The foot of a clear guard pane, 5 mm thick, ends loose at the bottom sill of a machine cabinet and must be tied to it at two places, which makes 40 ties a year for 20 machines. From an M6 thread in the sill's 6 mm rear wall, the sill's top edge is 25 mm up and a 7.5 mm hole in the pane is 45 mm up, and the outer faces of pane and sill are flush. Someone leaning on the pane or pulling at it may load each tie with 100 N at the pane's hole, inward or outward; the cabinet already uses M6 screws 12 and 20 mm long, nuts 5.2 mm high and washers 18 mm across and 1.6 mm thick.

Pane and sill are flush, so a flat strip across the joint is enough: 24 × 69 mm, with two 6.6 mm holes 45 mm apart.

An outward pull bends it hardest at the sill's screw. There 100 N × 45 mm = 4,500 N·mm acts on (24 − 6.6) × 5² / 6 = 72 mm³, which gives 62 MPa. S235 carries that easily at 5 mm thick.

The same 5 mm suits the screws in stock. At the pane, two washers, strip, pane and nut add up to 18.4 mm, within an M6 × 20. At the sill, an M6 × 12 has 7 mm left after the strip and fills the 6 mm wall with thread. The width leaves 3 mm of steel on each side of an 18 mm washer.

It is cut by laser and powder-coated.

CAD program (CadQuery, mm):

```python
"""Pane cleat. Ties the lower pane's foot to the rear sill; about the sill's screw. It lies flat on the face that meets the sill, with the machine's height along y."""

import cadquery as cq

CLEAR = {3: 3.4, 4: 4.5, 5: 5.5, 6: 6.6, 8: 9, 10: 11, 12: 13.5, 16: 17.5}
TUBE = 50
FRAME_Z = 50
SILL_Z = FRAME_Z + TUBE / 2
PANE_T = 5
PANE_FOOT_Z = 120

rise = PANE_FOOT_Z - SILL_Z
cleat = (
    cq.Workplane("XY")
    .center(0, rise / 2)
    .rect(24, rise + 24)
    .extrude(PANE_T)
    .edges("|Z")
    .fillet(3)
    .faces(">Z")
    .workplane(origin=(0, 0, PANE_T))
    .pushPoints([(0, 0), (0, rise)])
    .hole(CLEAR[6])
)

result = cleat
```
